A gearmotor is taken out downward through an opening in the floor of a bench instrument, and this part closes that opening from below. The opening is 124 x 42 mm; from its centre, M4 nuts in the floor lie at x = ±69 on the long centre line. Three screw heads of 7.6 mm diameter stand 26.5 in front of the centre, at x = -75, -39 and -3, and a rubber foot of 24 mm diameter stands at x = 81, 33 in front. The bench is 13 mm below the floor. The part carries no load but may meet spilt acid, and 500 are needed each year.

With no load to carry, a flat plate will do: 1 mm stainless 304, cut by laser, with no bend. It is 151 x 47 mm with corners of 4 mm radius.

The neighbours decide how far it laps the opening. At the ends it reaches 14 and 13 mm past, enough for the two 4.5 mm screw holes at ±69. At the rear it laps by 4. In front only 1 mm is possible: the three screw heads end 22.7 from the centre, and the plate's edge at 22 clears them by 0.7. That edge and its rounded corner also clear the foot.

Plate and button heads together take about 3 mm of the 13 below the floor, so the hatch stays well off the bench. Two screws free it.

CAD program (FreeCAD, mm):

```python
"""Hatch cover. The origin lies 39 left of the opening's centre and 21 in front of it, on the floor's upper face, 1.5 above the plate; y points to the rear and z up."""

import FreeCAD as App
import Part
from FreeCAD import Vector

THIN = 1
SHEET = 1.5
CLEAR = {3: 3.4, 4: 4.5, 5: 5.5, 6: 6.6}  # ISO 273 clearance holes
FOOT_H = 13
BASE_REAR = 198
FLOOR_TOP = FOOT_H + SHEET
HATCH_COVER = (-37, 114, BASE_REAR - 1, 244)
HATCH_SCREWS = [(x, 219) for x in (-30, 108)]


def patch(x0, x1, y0, y1, z, height, radius):
    """A rounded rectangular plate between limits."""
    plate = Part.makeBox(x1 - x0, y1 - y0, height, Vector(x0, y0, z))
    corners = [e for e in plate.Edges if e.BoundBox.ZLength > height / 2]
    return plate.makeFillet(radius, corners)


def holes(places, d, z, height):
    """Cutters for round holes."""
    return [Part.makeCylinder(d / 2, height + 2, Vector(x, y, z - 1)) for x, y in places]


PANEL = Vector(0, BASE_REAR, FLOOR_TOP)

cover = patch(*HATCH_COVER, FOOT_H - THIN, THIN, 4)
cover = cover.cut(holes(HATCH_SCREWS, CLEAR[4], FOOT_H - THIN, THIN))

result = cover.translated(Vector(0, 0, 0) - PANEL)
Part.show(result)
```
